- Carries a customer's jaw along a rail; two per gripper, 3,000 a year.
- Datum: mid-length, centre, underside; +x points away from the other finger; mm.
- Rail: 14 wide, top at z 5.5, fixed by screws with 7 mm heads. One must be reached at x −3.5 with the finger in place.
- Rollers: 3 mm, crossed, centres at y ±7.3, z 2.75, in cages 25 long that shift 16.1 along the finger.
- Jaw on top: M4 at x ±14, y ±11, with 5 of full thread; 3 mm dowel at x 14, y 0, which must not reach the rail.
- Drive plates below: M2.5 at x ±9.5, y ±11.5.
- End covers: M2 at y ±10.5, z 4.5.
- Loads: 180 N along x at z 40.5, 176 N down. Indoors.

The rollers run directly in the finger, so it has to be hard: 420 stainless, milled from flat bar, hardened, then ground on the raceways and the jaw face.

Its length comes from the cages: 25 + 16.1 = 41.1 mm, so I make it 42. The section is an arch 28 mm wide and 10.5 high. A tunnel 15.2 x 5.8 mm clears the rail by 0.6 at the sides and 0.3 above, and leaves legs 6.4 mm thick with a vee in each. The vees flare at both ends so that the rollers enter without catching.

The jaw threads are 6 mm deep for 5 of full thread. The dowel hole is blind and stops 1.4 mm above the tunnel, so a dowel can't sink onto the rail. A 9 mm hole at x −3.5 passes the head of the rail screw and its key.

The part in CadQuery (millimetres):

```python
"""Finger. +X points away from the other finger. Each leg is tapped for a fixed plate."""

import math
import cadquery as cq

PITCH = {2: 0.4, 2.5: 0.45, 3: 0.5, 4: 0.7, 6: 1.0, 8: 1.25}  # ISO metric coarse
LEAD_IN = 0.3
ROOT_R = 0.5  # in the corners of hardened pieces
RAIL_Z = 101
RAIL_W = 14
RAIL_H = 10
FINGER_L, FINGER_W, FINGER_H, FINGER_Z = 42, 28, 10.5, 105.5
SIDE_GAP = 0.6
ROOF_GAP = 0.3
BAND_W, BAND_DEEP = 12, 0.3
FLUTE_Z, FLUTE_W, FLUTE_DEEP = 3.2, 1, 0.4
JAW_X, JAW_Y = 14, 11  # M4 for the user's jaws
JAW_DEEP = 6  # for 5 of full thread
JAW_DOWEL_D = 3
JAW_DOWEL_DEEP = 3  # blind, so that the dowel can't sink onto the rail
ACCESS_X, ACCESS_D = -3.5, 9
END_SCREW_Y = 10.5
END_SCREW_Z = 4.5
END_SCREW_DEEP = 3.8
ROLLER_D = 3
ROLLER_Z = 108.25
PRELOAD = 0.002  # the raceways are measured, and take the gauge of rollers that is so much larger
ROLLER_Y = (RAIL_W + SIDE_GAP) / 2
VEE = (ROLLER_D - PRELOAD) / math.sqrt(2)  # from a roller's centre to the root of its groove
RELIEF_W = 0.5  # at that root, for the grinding wheel
ARCH_W, ARCH_H = RAIL_W + 2 * SIDE_GAP, RAIL_Z + RAIL_H + ROOF_GAP - FINGER_Z
FIXED_SCREW_X, FIXED_SCREW_Y, FIXED_SCREW_DEEP = 9.5, 11.5, 5.5


def across(x, y=0, z=0, way=1):
    """A plane square to the rail: its own x is Y, and its normal points along X."""
    return cq.Plane(origin=(x, y, z), xDir=(0, 1, 0), normal=(way, 0, 0))


def arch(width, height, radius):
    """Stands on y = 0, with its upper corners rounded."""
    return cq.Sketch().push([(0, height / 2)]).rect(width, height).reset().vertices(">Y").fillet(radius)


def raceways(z, outward):
    """Both vees about the rollers' centres, as (Y, Z): the rail's, or with outward the finger's."""
    grooves = cq.Sketch()
    for s in (-1, 1):
        way = s if outward else -s
        y, root = s * ROLLER_Y, s * ROLLER_Y + way * VEE
        shoulder = root - way * RELIEF_W / 2
        grooves = grooves.polygon([
            (y, z - VEE),
            (shoulder, z - RELIEF_W / 2),
            (root, z - RELIEF_W / 2),
            (root, z + RELIEF_W / 2),
            (shoulder, z + RELIEF_W / 2),
            (y, z + VEE),
            (y, z - VEE),
        ])
    return grooves


grooves, over_rail = raceways(ROLLER_Z - FINGER_Z, outward=True), arch(ARCH_W, ARCH_H, ROOT_R)
end = across(-FINGER_L / 2)
finger = (
    cq.Workplane("XY")
    .box(FINGER_L, FINGER_W, FINGER_H, centered=(True, True, False))
    .edges("|X and >Z")
    .chamfer(LEAD_IN)
    .cut(cq.Workplane(end).placeSketch(over_rail).extrude(FINGER_L))
    .cut(cq.Workplane(end).placeSketch(grooves).extrude(FINGER_L))
    .cut(cq.Workplane(end).center(0, FINGER_H).rect(BAND_W, 2 * BAND_DEEP).extrude(FINGER_L))
    .cut(
        cq.Workplane(end)
        .pushPoints([(-FINGER_W / 2, FLUTE_Z), (FINGER_W / 2, FLUTE_Z)])
        .rect(2 * FLUTE_DEEP, FLUTE_W)
        .extrude(FINGER_L)
    )
)

top = cq.Workplane("XY", origin=(0, 0, FINGER_H))
finger = (
    finger.copyWorkplane(top)
    .rarray(2 * JAW_X, 2 * JAW_Y, 2, 2)
    .hole(4, JAW_DEEP)
    .edges("%CIRCLE")
    .edges("<Z")
    .chamfer(PITCH[4] / 2)  # the threads' run-out
    .copyWorkplane(top)
    .pushPoints([(ACCESS_X, 0)])
    .hole(ACCESS_D)
    .copyWorkplane(top)
    .pushPoints([(JAW_X, 0)])
    .hole(JAW_DOWEL_D, BAND_DEEP + JAW_DOWEL_DEEP)
    .copyWorkplane(cq.Workplane("XY"))
    .rarray(2 * FIXED_SCREW_X, 2 * FIXED_SCREW_Y, 2, 2)
    .circle(2.5 / 2)
    .cutBlind(FIXED_SCREW_DEEP)
)
for way in (-1, 1):
    finger = (
        finger.copyWorkplane(cq.Workplane(across(way * FINGER_L / 2, 0, END_SCREW_Z, way)))
        .pushPoints([(-END_SCREW_Y, 0), (END_SCREW_Y, 0)])
        .hole(2, END_SCREW_DEEP)
    )

# Lead-in for the rollers
for way in (-1, 1):
    for s in (-1, 1):
        finger = finger.cut(
            cq.Workplane(across(way * FINGER_L / 2, s * ROLLER_Y, ROLLER_Z - FINGER_Z))
            .polygon(4, 2 * (VEE + LEAD_IN * math.sqrt(2)))
            .workplane(offset=-way * LEAD_IN)
            .polygon(4, 2 * VEE)
            .loft()
        )

result = finger
```
